A mini bike's wheel splits down the middle so that its tyre can be fitted without levers. Design the half; two equal ones make a wheel, and 4,000 are needed a year. Distances are from the split plane.

- Tyre: 4 inch bead seat, 100 mm in diameter; 55 mm between the flanges of the full wheel.
- Sealed bearing: 34.925 × 11 mm, pressed in from outside, its inner face at 21 mm.
- A locating ring, 37.95 mm in diameter and 7.5 mm wide, is shared by both halves.
- Four M8 bolts on a 70 mm circle; at the rear they also carry 30 N m from the sprocket.
- The tube's 8 mm valve stem lies in the split plane and turns outward at 38 mm radius.
- At the rear, a pilot with a 34.82 mm spigot, 3.5 mm long, enters outside the bearing and stops on the hub's end at 36 mm.
- Bump load: 1.2 kN per half. Mud and wet grass.

At 4,000 a year a die pays for itself, so this is die-cast A380, with only the fitting diameters turned. Die casting asks for even walls and draft: the rim's wall is 3.5 mm, the bolted web 4.5 mm, and the drawn faces lean 1.5°.

The bearing seat is turned to 34.895 mm, which makes the bearing 0.03 mm tight. It runs from the shoulder at 21 mm to the hub's end at 36 mm. The bearing fills 11 mm of that, and the last 4 mm take the pilot's spigot. The shoulder has a 29 mm bore, so it holds only the outer ring.

At the split a register 38 mm in diameter and 4 mm deep takes half of the locating ring. It is cut in the same chucking as the seat, so that both bearings line up when two halves meet.

Four 8.5 mm holes take the bolts. The torque puts 30 / 0.035 / 4 = 214 N on each. A slot 11 mm wide through web and bead seat lets the valve out. The flange is 130 mm across, and its edge leans 2 mm outward.

CAD program (CadQuery, mm):

```python
"""Rim half. Half a wheel with its hub; the dish opens toward +z."""

import math
import cadquery as cq

BEAD_D, RIM_W = 100, 55  # 4 inch rim: bead seat, and width between the flanges
FLANGE_D, RIM_WALL, RIM_WEB, RIM_LIP, RIM_DRAFT = 130, 3.5, 4.5, 2, 1.5
HUB_D, HUB_END, HUB_BORE, HUB_SHOULDER = 43, 36, 29, 21
BEARING_SEAT = 34.895
REGISTER_D = 38
REGISTER_DEPTH = 4
RIM_PCD, RIM_HOLE, VALVE_R = 70, 8.5, 38


def sin(angle):
    return math.sin(math.radians(angle))


def valve_slot():
    return cq.Workplane("XY").moveTo(VALVE_R + 9, 0).slot2D(29, 11).extrude(RIM_WEB + 2, taper=3)


slope, shoulder, seat, register = sin(RIM_DRAFT), HUB_SHOULDER, BEARING_SEAT / 2, REGISTER_D / 2
bead, dish, edge, flange, face = BEAD_D / 2, BEAD_D / 2 - RIM_WALL, FLANGE_D / 2, RIM_W / 2, RIM_W / 2 + RIM_WALL
outline = [(register, 0, 0), (bead, 0, 0), (bead + flange * slope, flange, 1.5), (edge - 5, flange, 0), (edge, flange + RIM_LIP, 0), (edge, face + RIM_LIP, 1.2),  # radius, height, fillet
           (edge - 6, face, 8), (dish + flange * slope, face, 5), (dish, RIM_WEB, 1.5), (HUB_D / 2 + HUB_END * slope, RIM_WEB, 1.5), (HUB_D / 2, HUB_END, 0),
           (seat, HUB_END, 0), (seat, shoulder, 0), (HUB_BORE / 2, shoulder, 0), (HUB_BORE / 2 + 0.2, shoulder - RIM_WALL, 0), (seat, shoulder - RIM_WALL, 1),
           (seat + 0.8, REGISTER_DEPTH, 0), (register, REGISTER_DEPTH, 0)]

section = cq.Sketch().polygon([point[:2] for point in outline + outline[:1]])
for r, z, radius in outline:
    if radius:
        section = section.reset().vertices(cq.NearestToPointSelector((r, z, 0))).fillet(radius)
section = section.reset()

rim = cq.Workplane("XZ").placeSketch(section).revolve(360, (0, 0, 0), (0, 1, 0))
holes = cq.Workplane("XY").polarArray(RIM_PCD / 2, 45, 360, 4).circle(RIM_HOLE / 2).extrude(HUB_END, both=True)

result = rim.cut(holes).cut(valve_slot())
```
